- Gear wheel at the root of a robot's forearm; it drives the outermost of three nested shafts.
- Distances run along the forearm from the elbow axis.
- Pinion: module 2, 30 teeth, 110 mm off the line, with teeth from 229 to 251.
- Outside: two 6915 bearings (75 x 105 x 16) start at 280 and 322, with a loose spacer between. A 75 mm lip seal runs at 342 to 352.
- Inside: another wheel turns on a 6811 (72 mm outside, 230 to 239) and a 6810 (65 mm outside, 312 to 319). Their outer rings must slide.
- The driven shaft enters from the front, from 410 back to 375, with 38 splines of module 1.5 on a 57 mm bore.
- The gear room is 178 mm across and ends at 266.
- Peak torque 80 N m, reversing, at about 1,400 rpm, in grease.
- Build rate: 300 a year.

This is a gear, a bearing journal and a coupling in one, so I make it in one piece and avoid joints between them. The centre distance gives 80 teeth and a 164 mm rim, which clears the room by 7 mm all round. The rim is 20 mm wide, and the tooth load is only 80 / 0.080 = 1 kN.

The tight place is the hub, which is 75 mm outside and 65 mm inside. Its 5 mm wall carries the torque at about 2 MPa, so strength allows it. An 84 mm shoulder at 280 locates the first bearing.

The inner seats are 0.015 mm over size, so the other wheel's bearings slide in. The splines are broached from 357 to 410, with a 2.5 mm cone at the mouth that guides the shaft in.

The steel is 16MnCr5. Teeth and hub are case-hardened as far as 354, just past the seal, because a soft track would soon be grooved by the lip.

The model, in CadQuery:

```python
"""Roll wheel."""

import math
import cadquery as cq

TIGHT = 0.012
FREE = 0.015
BACKLASH = 0.12  # off each tooth
SPLINE_ANGLE, SPLINE_PLAY = 25, 0.04  # the play is a share of the module; the shop has no hob of 30 degrees


def polar(radius, angle):
    return (radius * math.cos(math.radians(angle)), radius * math.sin(math.radians(angle)))


def flank(module, count, pressure=20, backlash=BACKLASH):
    """(radius, half the tooth's angle) up one flank of an involute tooth."""
    pitch = module * count / 2
    base, root, tip = pitch * math.cos(math.radians(pressure)), pitch - 1.25 * module, pitch + 1.05 * module

    def involute(r):
        angle = math.acos(base / r)
        return math.tan(angle) - angle

    half = (math.pi * module / 2 - backlash) / (2 * pitch) + involute(pitch)
    radii = [root + (tip - root) * share for share in (0, 0.1, 0.3, 0.6, 1)]
    return [(r, half - involute(r)) for r in radii]


def tip_radius(module, count):
    return module * (count / 2 + 1)


def hob_gaps(module, count, start, end):
    """The gaps that the hob cuts; the first tooth points along +x."""
    side = flank(module, count)
    step = 360 / count
    near = [polar(r, math.degrees(half)) for r, half in side]
    far = [polar(r, step - math.degrees(half)) for r, half in side]
    gap = (
        cq.Workplane("XY", origin=(0, 0, start))
        .moveTo(*near[0])
        .spline(near[1:], includeCurrent=True)
        .lineTo(*polar(side[-1][0] + module, step / 2))
        .lineTo(*far[-1])
        .spline(far[-2::-1], includeCurrent=True)
        .threePointArc(polar(side[0][0], step / 2), near[0])
        .close()
        .extrude(end - start)
        .val()
    )
    return cq.Workplane("XY").polarArray(0, 0, 360, count).eachpoint(lambda loc: gap.moved(loc))


def crest(module, count):
    return module * (count + 1.9) / 2


def hub_bore(module, count):
    return module * count / 2


def broach_outline(module, count):
    side = flank(module, count, SPLINE_ANGLE, -SPLINE_PLAY * module)
    (r0, a0), (r1, a1) = side[-2:]
    half = [
        (r, math.degrees(a0 + (a1 - a0) * (r - r0) / (r1 - r0)))
        for r in (hub_bore(module, count) - 0.1 * module, crest(module, count) + 0.15 * module)
    ]
    tooth = [(r, -a) for r, a in half] + half[::-1]
    return [polar(r, 360 * k / count + a) for k in range(count) for r, a in tooth]


BEARINGS = {"6810": (50, 65, 7), "6811": (55, 72, 9), "6915": (75, 105, 16)}  # bore, outside, width


def journal(name):
    return (BEARINGS[name][0] + TIGHT) / 2


def housing(name, play=FREE):
    return (BEARINGS[name][1] + play) / 2


TEETH_MODULE, TEETH_COUNT, TEETH_START, TEETH_END = 2, 80, 230, 250
TEETH_TIP = tip_radius(TEETH_MODULE, TEETH_COUNT)

SOCKET_MODULE, SOCKET_COUNT, SOCKET_TIP, SOCKET_SHOULDER = 1.5, 38, 375, 410
SOCKET_BORE = hub_bore(SOCKET_MODULE, SOCKET_COUNT)
SOCKET_START = SOCKET_TIP - 18

FOREARM_BEARING, FOREARM_STEADY = 280, 322  # where the bearings begin
FOREARM_SEAL = FOREARM_STEADY + BEARINGS["6915"][2]
SEAL_TRACK_END = FOREARM_SEAL + 16  # the roll wheel is hard and ground under the lip

# (radius, level), with the chamfers drawn in
WHEEL = [
    (housing("6811") + 0.5, TEETH_START),
    (TEETH_TIP, TEETH_START),
    (TEETH_TIP, TEETH_END),
    (42, TEETH_END),
    (42, FOREARM_BEARING),
    (journal("6915"), FOREARM_BEARING),
    (journal("6915"), SEAL_TRACK_END),
    (37, FOREARM_SEAL + 19),
    (37, SOCKET_SHOULDER - 0.5),
    (37 - 0.5, SOCKET_SHOULDER),
    (SOCKET_BORE + 2.5, SOCKET_SHOULDER),
    (SOCKET_BORE, SOCKET_SHOULDER - 2.5),
    (SOCKET_BORE, SOCKET_START),
    (housing("6810"), SOCKET_START),
    (housing("6810"), 239),
    (housing("6811"), 239),
    (housing("6811"), TEETH_START + 0.5),
]

gear = cq.Workplane("XZ").polyline(WHEEL).close().revolve(360, (0, 0, 0), (0, 1, 0))
gear = gear.cut(hob_gaps(TEETH_MODULE, TEETH_COUNT, TEETH_START, TEETH_END))

hub_splines = (
    cq.Workplane("XY", origin=(0, 0, SOCKET_START))
    .polyline(broach_outline(SOCKET_MODULE, SOCKET_COUNT))
    .close()
    .extrude(SOCKET_SHOULDER - SOCKET_START)
)

result = gear.cut(hub_splines)
```
